Needed: 50,000 a year of the upper structural half of a hollow, internally lit globe. All sizes are from the globe's centre.

- A printed polystyrene film, 0.35 mm thick with an inside radius of 104.65 mm, covers the outside. The shell must bond to it all over and spread the light of a few LEDs evenly.
- At the pole the globe turns on a fixed 6.7 mm spigot that reaches down to 100 mm. The side load there is 20 N.
- The lower half ends in an upstand at the equator: 3 mm high, from radius 102.65 to 103.6 mm, with a 4.2 mm wide notch in line with the notch in the film. The halves are cemented. They must line up by themselves and leak little light.
- A child may lean on the top with 100 N.

Bonding to polystyrene film and spreading light both point to unpigmented impact polystyrene, injected behind the film. With a compatible ink on the film, the melt fuses to it, so there is no glue. An even 2 mm wall keeps the glow even and carries the load together with the film.

The spigot needs more bearing length than a 2 mm wall gives. The 7 mm hole therefore continues in a short sleeve down to 100.5 mm, which makes it about 4.1 mm long. Under 20 N the pressure is 20 / (7 x 4.1) = 0.7 MPa. The 0.3 mm of play lets it turn freely.

At the equator the wall thins to an outer skirt of 0.95 mm, which overlaps the lower half's upstand with 0.1 mm for cement. Light has no straight way out through the joint. A 4 mm key drops into the notch and sets the maps in line. Skirt, key and sleeve all draw along the axis, so the mould needs no slides.

The model, in CadQuery:

```python
"""North shell."""

from math import radians, sqrt, tan
import cadquery as cq

globe_r = 105
film_t = 0.7
wall = 2
skin_t = film_t / 2  # a hemisphere has twice the area of its blank
shell_r = globe_r - skin_t
lap_h, lap_gap, lap_key_w = 3, 0.1, 4  # cemented lap at the equator, with a key that lines up the two maps
north_hole_d, north_sleeve_z = 7, 100.5


def height(r, x):
    """The height of a sphere of radius r, at x from its axis."""
    return sqrt(r * r - x * x)


def slope(length, angle=1):
    return length * tan(radians(angle))


inner, hole, lap = shell_r - wall, north_hole_d / 2, shell_r - (wall - lap_gap) / 2
top, root = (hole, height(shell_r, hole)), (hole + wall, height(inner, hole + wall))
step = (height(inner, lap_h + lap_gap), lap_h + lap_gap)
lap_top = (lap - slope(lap_h), step[1])

shell = (
    cq.Workplane("XZ")
    .moveTo(*top)
    .threePointArc((shell_r * sqrt(0.5), shell_r * sqrt(0.5)), (shell_r, 0))
    .lineTo(lap, 0)
    .lineTo(*lap_top)
    .lineTo(*step)
    .threePointArc((inner * sqrt(0.5), inner * sqrt(0.5)), root)
    .lineTo(hole + wall - 0.3, north_sleeve_z)
    .lineTo(hole, north_sleeve_z)
    .close()
    .revolve(360, (0, 0, 0), (0, 1, 0))
)
# Inside corners at the root of the sleeve and the top of the lap
shell = (
    shell.edges("%CIRCLE")
    .filter(lambda e: min(abs(e.radius() - root[0]), abs(e.radius() - lap_top[0])) < 1e-3)
    .fillet(0.5)
)

# Key in the lap, in line with the skin's notch
key = cq.Workplane(origin=(inner, 0, 0.3)).box(
    lap - inner + 0.1, lap_key_w, lap_h, centered=(False, True, False)
)

result = shell.union(key)
```
